In front of a vacuum lifting head hangs a weighing cell with a frame of suction cups under it. Cover the cell and the arm over it, without ever touching the frame, or the weight reads wrong. Every gram comes off the payload.

Datum: the front face of the head's front plate, x ahead, at the height of the frame's rails' top, z = 0.
- The plate has holes for M4 screws, put in from behind, at y = ±93, z = 108 and 142.
- The frame's rails reach from y = -135 to 135 and forward to x = 314. They can rise 0.6 mm.
- The stop arm on the centre plane slopes from z = 138 at x = 25 to z = 37 at x = 240.

Indoor use, light knocks. We need 120 a year.

What lies underneath gets lower towards the front, so the cover is a wedge: one sloping face, two triangular sides, open below and behind. It falls at about 32° from z = 200 at the plate to the front of the rails, and clears the stop arm all along.

Its lower edge stays 3 mm above the rails. They can rise only 0.6 mm, so the weighing is not disturbed.

I fold it from 1 mm 5052 sheet and powder-coat it. The sheet comes to about 0.38 kg; 1.5 mm would add half as much again, all of it lost payload. A mould would have to be paid off on 120 pieces a year.

Each side turns in at the back to a tab 22 mm wide. Each tab has two 5.4 mm holes for self-clinching M4 nuts, because the screws come from behind and nobody can hold a nut inside. The hood is 212 mm wide.

The model, in build123d:

```python
"""Hood. A sloping face with two triangular sides; a tab on each is screwed to the head's front plate.

Here the plate's front face is at x = 150 and the top of the frame's rails at z = 12.
"""

from collections import namedtuple
from math import acos, atan2, cos, hypot, radians, sin, tan
from build123d import *

CLINCH_HOLE = 5.4  # self-clinching nut M4
DROP_X = 138
DROP_T = 12
HOOD_T, HOOD_HALF, HOOD_BOTTOM, HOOD_NOSE, HOOD_RIDGE = 1, 106, 15, (464, 21), (155, 212)
HOOD_TAB, HOOD_SCREWS = (22, 108, 166), (93, (120, 154))
HOOD_X = DROP_X + DROP_T
X, Y, Z = Vector(1, 0, 0), Vector(0, 1, 0), Vector(0, 0, 1)
SIDES = (1, -1)
Eye = namedtuple("Eye", "x y r")
Bore = namedtuple("Bore", "kind at along d depth through sink step pitch")


def tangent(a, b):
    """The straight that leaves eye a and meets eye b, going round anticlockwise."""
    turn = atan2(b.y - a.y, b.x - a.x) - acos((a.r - b.r) / hypot(b.x - a.x, b.y - a.y))
    return [Vector(e.x + e.r * cos(turn), e.y + e.r * sin(turn)) for e in (a, b)]


def outline(points, plane=Plane.XY):
    """A face through corners (x, y), rounded corners (x, y, radius) and eyes, listed anticlockwise."""
    eyes = [p if isinstance(p, Eye) else Eye(p[0], p[1], 0) for p in points]
    runs = [tangent(a, b) for a, b in zip(eyes, eyes[1:] + eyes[:1])]
    edges = []
    for eye, before, run in zip(eyes, runs[-1:] + runs, runs):
        if eye.r:
            edges.append(Edge.make_tangent_arc(before[1], before[1] - before[0], run[0]))
        edges.append(Edge.make_line(*run))
    face = Face(Wire(edges))
    for x, y, r in (p for p in points if len(p) == 3 and not isinstance(p, Eye)):
        face = face.fillet_2d(r, [face.vertices().sort_by_distance((x, y, 0))[0]])
    return plane * face


def chamfered(profile):
    """The corners of a turned profile of (radius, z) and (radius, z, chamfer)."""
    out = []
    for before, p, after in zip(profile[-1:] + profile, profile, profile[1:] + profile[:1]):
        for q in (before, after) if len(p) == 3 else ():
            share = p[2] / hypot(q[0] - p[0], q[1] - p[1])
            out.append((p[0] + (q[0] - p[0]) * share, p[1] + (q[1] - p[1]) * share))
        out += [p] * (len(p) == 2)
    return out


def half_section(profile):
    return Face(Wire.make_polygon([(r, 0, z) for r, z in chamfered(profile)]))


def folded(path, t, r, plane):
    """The section of a sheet that lies to the left of path, with bends of inside radius r."""
    points = [Vector(*p) for p in path]
    ways = [(b - a).normalized() for a, b in zip(points, points[1:])]
    near, far = [], []
    for p, a, b in zip(points, ways[:1] + ways, ways + ways[-1:]):
        q, turn = p + Z.cross(a + b) * (t / (1 + a.dot(b))), a.cross(b).Z
        near.append((p.X, p.Y, r + t * (turn > 0)) if abs(turn) > 1e-6 else (p.X, p.Y))
        far.append((q.X, q.Y, r + t * (turn < 0)) if abs(turn) > 1e-6 else (q.X, q.Y))
    return outline(near + far[::-1], plane)


def drilled(at, along, d, depth, through=True, sink=0, step=None):
    return Bore("drill", Vector(at), Vector(along), d, depth, through, sink, step, 0)


def core(hole):
    """Diameter and full depth of the drill that opens a hole."""
    if hole.kind == "tap":
        return round((hole.d - hole.pitch) * 20) / 20, hole.depth + round(2.5 * hole.pitch + 0.4)
    return (round(hole.d) - 0.25, hole.depth + 0.5) if hole.kind == "ream" else (hole.d, hole.depth)


def make_holes(holes):
    """Cuts the holes into the piece that is being built."""
    cutters = []
    for h in holes:
        r, (d, depth) = h.d / 2, core(h)
        mouth = [(h.sink / 2, 0), (r, (h.sink - h.d) / 2)] if h.sink else [(r, 0)]
        if h.step:
            mouth = [(h.step[0] / 2, 0), (h.step[0] / 2, h.step[1]), (r, h.step[1])]
        pilot = [(d / 2, h.depth), (d / 2, depth)] * (h.kind != "drill")
        end = [(0, h.depth)] if h.through else [*pilot, (0, depth + d / 2 / tan(radians(59)))]
        cutter = Solid.revolve(half_section([(0, 0), *mouth, (r, h.depth), *end]), 360, Axis.Z)
        cutters.append(Plane(h.at, z_dir=h.along) * cutter)
    add(cutters, mode=Mode.SUBTRACT)


def side_plane(y):
    """Sketch x and y are the piece's x and z."""
    return Plane((0, y, 0), x_dir=X, z_dir=-Y)


HOOD_HOLES = [drilled((HOOD_X + HOOD_T, side * HOOD_SCREWS[0], z), -X, CLINCH_HOLE, HOOD_T) for side in SIDES for z in HOOD_SCREWS[1]]

nose, ridge = Vector(HOOD_NOSE[0], 0, HOOD_NOSE[1]), Vector(HOOD_RIDGE[0], 0, HOOD_RIDGE[1])
slope = (ridge - nose).normalized()
out, back = Y.cross(slope), HOOD_X + 2 * HOOD_T
lip, crest = nose - out * ((nose.Z - HOOD_BOTTOM) / out.Z), ridge - out * ((ridge.X - back) / out.X)
side = [(p.X, p.Z) for p in (lip, nose + out, ridge + out, crest)] + [(back, HOOD_BOTTOM)]
across = Plane(nose, x_dir=-Y if slope.cross(-Y).dot(out) > 0 else Y, z_dir=slope)
with BuildPart() as hood:
    extrude(folded([(HOOD_HALF, -200), (HOOD_HALF, 0), (-HOOD_HALF, 0), (-HOOD_HALF, -200)], HOOD_T, HOOD_T, across), (ridge - nose).length, dir=slope)
    extrude(outline(side, side_plane(HOOD_HALF + 1)), 2 * HOOD_HALF + 2, dir=-Y, mode=Mode.INTERSECT)
    for hand in SIDES:
        tab = [(HOOD_X + 10, hand * HOOD_HALF), (HOOD_X, hand * HOOD_HALF), (HOOD_X, hand * (HOOD_HALF - HOOD_TAB[0]))][::hand]
        extrude(folded(tab, HOOD_T, HOOD_T, Plane.XY.offset(HOOD_TAB[1])), HOOD_TAB[2] - HOOD_TAB[1], dir=Z)
    make_holes(HOOD_HOLES)

result = hood.part
```
